On a small sensor head, a yoke swings on a servo at one end and on a plain pivot at the other. Design the bearing piece of that pivot.

- It fits over an M3 stud that stands 12.4 mm out of a sheet aluminium wall. The stud passes a 4.2 mm hole in that wall into a clinch nut on the far side, and is screwed in last, with the yoke in place.
- A lock nut, 4 mm high, clamps the piece against the wall and must not clamp the yoke.
- The yoke's cheek is 1.9 mm thick, with a reamed 5 mm hole. Its near face is nominally 1.9 mm from the wall, and may lie 0.5 mm nearer or farther.
- The cheek swings 48 degrees each way, at up to 350 degrees/s, dry.
- Load across the pivot: at most 4 N.
- Four a year.

The piece stands still on the stud and the cheek turns on it, so it should run dry against aluminium. C360 brass does, and it turns cleanly from bar.

The journal is 4.95 mm for the 5 mm hole, which leaves 0.05 mm of play. Pressure is 4 / (4.95 x 1.9) = 0.4 MPa. The bore is 3.1 mm, to slide over the stud.

A plain sleeve would fail at the wall. Around the 4.2 mm hole it would have only 5 mm² to stand on, and the nut would press it into the sheet. A flange of 7.5 mm raises this to 30 mm². It cannot pass the cheek's 5 mm hole, so the bush goes into the cheek from inside before the yoke is fitted, and the stud follows through its bore.

The flange is 1 mm thick and the journal 3.8 mm long. The cheek then has 0.9 mm free on one side and 1.0 on the other, so neither nut nor flange rubs when it strays by 0.5. With the nut, the stack is 8.8 mm high, inside the stud's 12.4. A 0.3 mm chamfer leads the journal into the cheek.

The part in CadQuery (millimetres):

```python
"""Pivot bush. Its flange's underside is z = 0; the journal points down, away from the wall, which lies against the flange's top at z = 1."""

import cadquery as cq

BUSH_D, BUSH_L, BUSH_FLANGE, BUSH_FLANGE_T, BUSH_BORE, BUSH_CHAMFER = 4.95, 3.8, 7.5, 1, 3.1, 0.3  # its flange seats on the wall; the cheek may stray 0.9 along it

bore, journal, flange = BUSH_BORE / 2, BUSH_D / 2, BUSH_FLANGE / 2
bush = (
    cq.Workplane("XZ")
    .polyline([
        (bore, -BUSH_L),
        (journal - BUSH_CHAMFER, -BUSH_L),
        (journal, BUSH_CHAMFER - BUSH_L),
        (journal, 0),
        (flange, 0),
        (flange, BUSH_FLANGE_T),
        (bore, BUSH_FLANGE_T),
    ])
    .close()
    .revolve(360, (0, 0, 0), (0, 1, 0))
)

result = bush
```
